Two short drawers sit side by side in a chest, and their inner sides need something to slide on behind the front rail. Those sides are 10 mm thick and run from 11.75 to 21.75 mm either side of the centre line. Together they bring about 90 N.

The part bridges 364 mm from the front rail to the back rail. Both rails are 22 mm thick, with a groove at mid-thickness, 6.5 high and 15 deep, and the running face is level with their tops. Because the case sides swell and shrink, that distance changes by 2.7 mm each way over a year. A 6 mm dustboard comes in from either side at mid-thickness and ends 27.5 mm from the centre line. On top goes a guide strip, 21 wide and 16 high, held by two 3.5 × 30 screws 240 mm apart. We need 60 a year.

The back rail moves 2.7 mm each way, so the runner may be fixed at one end only. I make it 360 mm between shoulders, which leaves a 4 mm gap at the back. Its tenons are 15 long and 6.3 thick: the front one is glued, the rear one slides dry in its groove.

It is oak, for wear, sawn and routed from 22 mm strip, then waxed. At 70 mm wide it has room for an 8 mm deep groove along each edge for the dustboards, with 0.5 mm of play, and 27 mm of solid wood remains either side of the centre line. The drawer sides reach only 21.75, so they never run over the thin lip above a groove.

Bending is slight: 90 × 360 / 8 = 4,050 N mm on the 54 mm core, under 1 MPa. Two 2.4 mm pilots, 14.5 deep, take the guide's screws.

The model, in OpenSCAD:

```openscad
// Centre runner.

$fn = 96;

DEPTH = 510;
RAIL_T = 22;
RAIL_W = 80;
BACK_RAIL_W = 50;
CENTRE_RUNNER_W = 70;
RUNNER_GAP = 4;
GUIDE_H = 16;
BACK_T = 16;
GROOVE_W = 6.5;
FIT = 0.2;
RAIL_GROOVE = 15;
RUNNER_GROOVE = 8;
GUIDE_SCREW_PITCH = 240;
LONG_SCREW = [3.5, 30, 4, 2.4];
INNER_D = DEPTH - BACK_T;
RUNNER_L = INNER_D - BACK_RAIL_W - RAIL_W - RUNNER_GAP;
GUIDE_SCREWS = [-GUIDE_SCREW_PITCH / 2, GUIDE_SCREW_PITCH / 2];

eps = 0.01;

// Tenoned at both ends, and grooved for the dustboards along the edges named.
module tenoned_strip(length, width, grooves = []) {
    overall = length + 2 * RAIL_GROOVE;
    translate([0, 0, RAIL_T / 2])
        difference() {
            union() {
                cube([length, width, RAIL_T], center = true);
                cube([overall, width, GROOVE_W - FIT], center = true);
            }
            for (edge = grooves)
                translate([0, edge * width / 2, 0])
                    cube([overall + 2 * eps, 2 * RUNNER_GROOVE, GROOVE_W], center = true);
        }
}

screw_depth = LONG_SCREW[1] - GUIDE_H + 0.5;

difference() {
    tenoned_strip(RUNNER_L, CENTRE_RUNNER_W, [-1, 1]);
    for (x = GUIDE_SCREWS)
        translate([x, 0, RAIL_T - screw_depth])
            cylinder(d = LONG_SCREW[3], h = screw_depth + eps);
}
```
